This part joins a cart's rear caster to its frame; ten are needed a year. Heights are from the underside of the frame rails, sideways distances from the centre line. In front of it lie a 15 mm high T-slot rear rail for M3 nuts, slot at height 7.5, between ±69, and the side rails' ends, tapped M3 at ±76.5, height 7.5. Below each side rail stands a stay, 10 mm wide and 24 deep, tapped M4 at ±76.5, heights −6 and −18. Behind it sits the caster block, 26 mm wide, from height 0 to 26, tapped M4 at ±6.5, heights 6.5 and 19.5. A kerb pushes the caster's axle backward with 650 N, 114 mm below the datum. Use is dry.

The kerb knock tries to tip the caster block about its top edge with 650 × (114 + 26) = 91 N m. If the two lower M4 screws take all of it, 19.5 mm below that edge, each carries 91 / (2 × 0.0195) = 2.3 kN.

The plate has to pass this moment out to the stays, so it is 8 mm 6061-T6, laser-cut, with its holes drilled and countersunk in a jig. The middle rises to 26 mm to back the whole block. At each side a leg runs down to −24 mm to cover the stay's heel; between the legs the plate ends at the rails' underside, which saves weight.

The block's screws enter from the front, where the rear rail covers the lower two, so the heads are countersunk. That leaves about 5.8 mm of plate under each countersink. Four M3 screws at ±22 and ±55 mm hold the rear rail, and one more enters each side rail's end.

CAD program (CadQuery, mm):

```python
"""Tail plate."""

import cadquery as cq

LEFT, RIGHT = -1, 1
SIDES = (LEFT, RIGHT)
CLEAR = {2: 2.4, 3: 3.4, 4: 4.5, 5: 5.5, 6: 6.6}
SUNK = 2.24  # ISO 10642 head, in diameters
RAIL = 15
FRAME_Y = 84
RAIL_Y = FRAME_Y - RAIL / 2
CROSS_HALF = FRAME_Y - RAIL
TAIL_PLATE = 8
TAIL_HALF, TAIL_SCREW_Y, TAIL_LEG_Y = 65, (-55, -22, 22, 55), 45
STAY = (60, 24, 10)
STAY_SCREW_Z = (-6, -18)
BLOCK = 26
BLOCK_SCREW = 6.5


def outline(corners, thickness):
    """A polygon as a plate. The third number at a corner rounds it."""
    body = cq.Workplane("XY").polyline([c[:2] for c in corners]).close().extrude(thickness)
    for x, y, radius in corners:
        corner = cq.selectors.NearestToPointSelector((x, y, thickness / 2))
        body = body.edges("|Z").edges(corner).fillet(radius)
    return body


TAIL_BLOCK_HOLES = [(side * BLOCK_SCREW, BLOCK / 2 + way * BLOCK_SCREW) for side in SIDES for way in (-1, 1)]  # a square of screws keeps the block from twisting
STAY_HOLES = [(side * RAIL_Y, z) for side in SIDES for z in STAY_SCREW_Z]

half = [(TAIL_LEG_Y, 0, 6), (CROSS_HALF, -STAY[1], 3), (FRAME_Y, -STAY[1], 3), (FRAME_Y, RAIL, 1), (TAIL_HALF, RAIL, 2), (TAIL_HALF, BLOCK, 2)]
plate = (
    outline(half + [(-x, *rest) for x, *rest in half[::-1]], TAIL_PLATE)
    .copyWorkplane(cq.Workplane("XY", origin=(0, 0, TAIL_PLATE)))
    .pushPoints([(y, RAIL / 2) for y in (-RAIL_Y, *TAIL_SCREW_Y, RAIL_Y)])
    .hole(CLEAR[3])
    .pushPoints(STAY_HOLES)
    .hole(CLEAR[4])
    .pushPoints(TAIL_BLOCK_HOLES)
    .cskHole(CLEAR[4], SUNK * 4, 90)
)

result = plate
```
